At the lower end of a milling head's quill, a cap must keep the front bearing's outer ring in place, keep iron chips out and keep grease in. The spindle turns inside it at up to 502 rpm, and nothing may rub.

Datum is the quill's lower face, 190 mm across.
- Above it, in a 150 mm bore, the bearing's outer ring starts at 16 mm. It may be touched only outside 143 mm diameter.
- The spindle's nose, 128.57 mm across, reaches from 52 to 6 mm below the face.
- On the nose lies a slinger disc, 142 mm across, from 6 to 1 mm below the face.
- The quill has six M8 threads on a 170 mm circle, the first at 0°, and two grease nipples at radius 85 mm, at 210° and 330°. The grease gun must reach them with the cap on.

Cutting thrust presses the bearing up into the quill, away from the cap. The work is dry. Make 60 a year.

A contact seal would rub, so the cap forms a labyrinth with the spindle. Its 129.5 mm bore leaves 0.47 mm round the nose. Behind that, a 144 mm recess leaves 1 mm under and round the slinger. Chips have to turn two corners to get in, and a groove in the bore, 4 mm wide and 134 mm across, holds grease as a further barrier.

A spigot 149.95 mm across centres the cap in the quill and reaches up 16 mm to the bearing's outer ring. Its wall is 3 mm, which is enough because cutting thrust pushes the ring away from it.

The plate is 24 mm thick. Six counterbores sink the screw heads, and the 196 mm outside leaves 5.5 mm of metal beyond them. Two 16 mm holes let the grease gun through to the nipples.

It is turned from a slice of C45 tube, drilled on the mill and blackened. Hole edges are broken by 0.5 mm for the hands that work the grease gun there.

The model, in build123d:

```python
"""Nose cap. Its spigot holds the front cup; with the slinger it forms a labyrinth."""

from math import cos, radians, sin
from build123d import *

def polar(radius, angle, centre=(0, 0)):
    return centre[0] + radius * cos(radians(angle)), centre[1] + radius * sin(radians(angle))


def bolt_circle(diameter, count, start=0, centre=(0, 0)):
    return [polar(diameter / 2, start + 360 * k / count, centre) for k in range(count)]


CLEARANCE = {3: 3.4, 5: 5.5, 6: 6.6, 8: 9, 12: 13.5}
COUNTERBORE = {5: (10, 5.5), 6: (11, 6.5), 8: (15, 9), 12: (20, 13)}
NOSE_BEARING, TAIL_BEARING = (100, 150, 32, 24), (80, 125, 29, 22)  # 32020 X, 32016 X, with the cup's width
EDGE_BREAK = 0.5
RUNNING = 0.05  # off a shaft that turns or slides in its bore
QUILL_Z = -50
NOSE_Z = -102
NOSE_LENGTH = 46
NOSE_CAP_D, NOSE_CAP_THICK = 196, 24
NOSE_CAP_SCREWS = bolt_circle(170, 6)
LABYRINTH_D, GREASE_GROOVE = 129.5, (134, -18, -14)  # diameter, from, to
NOSE_BEARING_Z = -42
QUILL_BORE = 136
GREASE_WAYS = [(210, QUILL_BORE, -4, 30), (330, TAIL_BEARING[1], 298, -30)]
NIPPLE_R = 85
NIPPLE_ACCESS = 16
SLINGER_D = 142
SLINGER_GAP = 1


def hanging(centre, z):
    return Pos(*centre, z) * Rot(180, 0, 0)


def spread(place, points, z=0):
    return [place * Pos(*point, z) for point in points]


ORIGIN = (0, 0)
NIPPLES = [polar(NIPPLE_R, angle) for angle, *_ in GREASE_WAYS]


def turned(outside, inside=0, start=0, edge=0.5, root=0):
    """Half section from steps of (diameter, where it ends); a groove adds the radius of its corners. Inside is a bore or steps.

    Outer corners are broken by edge, shoulders rounded by root; a groove of radius 0 keeps its sharp edges for a circlip."""
    def stairs(steps):
        ends = [start] + [step[1] for step in steps]
        return [(Vector(d / 2, z), *radius) for k, (d, _, *radius) in enumerate(steps) if ends[k] != ends[k + 1] for z in ends[k:k + 2]]

    rim = stairs(outside) + stairs(inside if isinstance(inside, list) else [(inside, outside[-1][1])])[::-1]
    corners, rounded, points = [corner for corner, *_ in rim], [corner for corner in rim if any(corner[1:])], []
    sharp = [corner.Y for corner, *radius in rim if radius == [0]]
    for before, corner, after in zip(corners[-1:] + corners, corners, corners[1:] + corners[:1]):
        come, go = corner - before, after - corner
        outer, room = come.cross(go).Z > 0, min(come.length, go.length)
        if edge and corner.X and outer and room > 3 * edge and corner.Y not in sharp:
            points += [corner - come.normalized() * edge, corner + go.normalized() * edge]
        else:
            points.append(corner)
        if root and not outer and (corner,) in rim and room > root + edge:
            rounded.append((corner, root))
    with BuildSketch(Plane.XZ) as section:
        Polygon(*points, align=None)
        for corner, radius in rounded:
            fillet(section.vertices().sort_by_distance(corner)[0], radius)
    return section.sketch


def bore(places, diameter, depth):
    with Locations(*places):
        Cylinder(diameter / 2, depth, align=(Align.CENTER, Align.CENTER, Align.MAX), mode=Mode.SUBTRACT)


def counterbore(places, size, thickness):
    bore(places, CLEARANCE[size], thickness)
    bore(places, *COUNTERBORE[size])


def break_mouths(places, diameter):
    with Locations(*places):
        Cone(diameter / 2 - EDGE_BREAK, diameter / 2 + EDGE_BREAK, 2 * EDGE_BREAK, align=(Align.CENTER, Align.CENTER, Align.MAX), mode=Mode.SUBTRACT)


cup, floor = NOSE_BEARING_Z + NOSE_BEARING[2] - NOSE_BEARING[3] - QUILL_Z, NOSE_Z + NOSE_LENGTH - SLINGER_GAP - QUILL_Z
with BuildPart() as cap:
    revolve(turned([(NOSE_CAP_D, 0), (NOSE_BEARING[1] - RUNNING, cup)],
                   [(LABYRINTH_D, GREASE_GROOVE[1]), GREASE_GROOVE[::2], (LABYRINTH_D, floor), (SLINGER_D + 2 * SLINGER_GAP, cup)], -NOSE_CAP_THICK, 1.5), Axis.Z)
    counterbore(spread(hanging(ORIGIN, -NOSE_CAP_THICK), NOSE_CAP_SCREWS), 8, NOSE_CAP_THICK)
    bore(spread(Location(), NIPPLES), NIPPLE_ACCESS, NOSE_CAP_THICK)  # for the grease gun
    for centres, diameter in ((NOSE_CAP_SCREWS, COUNTERBORE[8][0]), (NIPPLES, NIPPLE_ACCESS)):
        break_mouths([hanging(centre, -NOSE_CAP_THICK) for centre in centres], diameter)

result = cap.part
```
